- Main body of a tilting drive housing for a laboratory tube mixer; 3,000 a year.
- Datum: middle of the pivot axis. x points to the cover, y along the pivot, z along the drive shaft.
- Stand: cheeks 177.6 mm apart inside, with a 5 mm spacer each side. M5 pivots at x 0, M6 clamp bolts at x -50, both at z 0. Its floor is 105.5 mm from the pivot, and the housing swings 90 degrees over it. Foot studs stand 11.5 mm above the floor; the nearest two tips, under the housing, are 100.5 mm from the pivot axis.
- Flat end plates close it at z -39 and z 93.
- Cover, on the open side: M3 screws at x 26.5 (near wall) and x 99 (far wall), at z -23 and 77.
- Power supply opposite the cover: two M3 screws at y -24.5 and 30.5, z 27.
- Mains inlet in the far wall: cut-out 32 (x) by 27.5 mm at x 66, z -8, for a 1.5 mm panel. An M4 earth point is beside it.
- Tilt is read on the near wall, 79 mm from the pivot.
- Each clamp squeezes with about 830 N. Wiped with ethanol.

The stand, the cover and two end plates all meet this part, so I make it a U: a back and two walls, laser-cut from 1.5 mm DC01 steel and bent at an inside radius of one thickness. The inlet needs that sheet thickness anyway.

- It is 167 mm wide outside, which leaves 0.3 mm at each cheek for paint and fitting.
- The back lies at x -87. Its lower corner swings at √(87² + 39²) = 95 mm, about 10 mm clear of the stand's floor but only 5 mm clear of the foot studs' tips.
- The near wall ends at x 31.5 and the far wall at x 104, each 5 mm beyond its cover screws.
- A thread cut in 1.5 mm sheet would have three turns at most, so the holes are sized for captive nuts: 6.4 mm at the pivots, 8.7 mm at the clamps, 4.2 mm at the cover screws.
- Ten tilt marks, 5 × 0.9 mm and 0.3 mm deep, stay open under the powder coat.

The part in CadQuery (millimetres):

```python
"""Chassis."""

import cadquery as cq

M3_CLEAR = 3.4
CLAMP_R = 50
TILT_RANGE = 90
NOTCH_R = 79
SHEET_T, SHEET_BEND = 1.5, 1.5
BODY_W, BACK_X, BODY_Z0, BODY_Z1 = 167, -87, -39, 93  # the end plates lie on the two ends
BODY_MID = (BODY_Z0 + BODY_Z1) / 2
WALL_TOP, WALL_CORNER = {-1: 31.5, 1: 104}, 5  # near wall and far wall
TICKS, TICK_L, TICK_W, TICK_DEEP = range(180 - TILT_RANGE, 181, 10), 5, 0.9, 0.3  # wide enough to stay open under the powder coat
SIDE_SCREWS = [(WALL_TOP[s] - 5, s, BODY_MID + z) for s in (-1, 1) for z in (-50, 50)]  # x, side, z
CLINCH = {3: (4.2, 6.3, 1.5), 5: (6.4, 8.7, 2), 6: (8.7, 11, 4)}  # thread: hole, body, height
EARTH_X, EARTH_Z, EARTH_D = 85, 35, 4  # beside the inlet, where a nut driver passes the motor
SUPPLY_Y = 3
SUPPLY_HOLES = (-27.5, 27.5)
INLET_X, INLET_Z, INLET_CUT = 66, -8, (27.5, 32)  # IEC 60320 C14 in the far wall, clear of the cheek at every tilt


def side(s, x=0, z=0, y=BODY_W / 2):
    """A plane that looks out of the near (-1) or far (1) side of the housing."""
    return cq.Plane(origin=(x, s * y, z), xDir=(1, 0, 0), normal=(0, s, 0))


def channel(width, heights, t):
    """Section of a U bent from sheet, its back on y = 0."""
    w, (left, right) = width / 2, heights
    return [(-w, 0), (w, 0), (w, right), (w - t, right), (w - t, t), (t - w, t), (t - w, left), (-w, left)]


def wall_holes():
    """x, side, z and diameter of the holes for the captive nuts and the earth stud."""
    return ([(0, s, 0, CLINCH[5][0]) for s in (-1, 1)] + [(-CLAMP_R, s, 0, CLINCH[6][0]) for s in (-1, 1)]
            + [(*at, CLINCH[3][0]) for at in SIDE_SCREWS] + [(EARTH_X, 1, EARTH_Z, EARTH_D)])


chassis = (
    cq.Workplane(cq.Plane(origin=(BACK_X, 0, BODY_Z1), xDir=(0, 1, 0), normal=(0, 0, -1)))
    .polyline(channel(BODY_W, (WALL_TOP[-1] - BACK_X, WALL_TOP[1] - BACK_X), SHEET_T))
    .close()
    .extrude(BODY_Z1 - BODY_Z0)
    .edges("|Z and >>X[1]").fillet(SHEET_BEND)
    .edges("|Z and <X").fillet(SHEET_BEND + SHEET_T)
    .edges("|Y and >X").fillet(WALL_CORNER)
)

inlet = (
    cq.Workplane(side(1, INLET_X, INLET_Z))
    .rect(*INLET_CUT[::-1])
    .extrude(-SHEET_T)
    .edges("|Y").fillet(SHEET_T)
)
chassis = chassis.cut(inlet)

for x, s, z, d in wall_holes():
    chassis = chassis.cut(cq.Workplane(side(s, x, z)).circle(d / 2).extrude(-SHEET_T))

chassis = chassis.cut(
    cq.Workplane("YZ", origin=(BACK_X, SUPPLY_Y, BODY_MID))
    .pushPoints([(y, 0) for y in SUPPLY_HOLES])
    .circle(M3_CLEAR / 2)
    .extrude(SHEET_T)
)

# tilt scale
chassis = chassis.cut(
    cq.Workplane(side(-1))
    .polarArray(NOTCH_R, TICKS[0], TILT_RANGE, len(TICKS))
    .rect(TICK_L, TICK_W)
    .extrude(-TICK_DEEP)
)

result = chassis
```
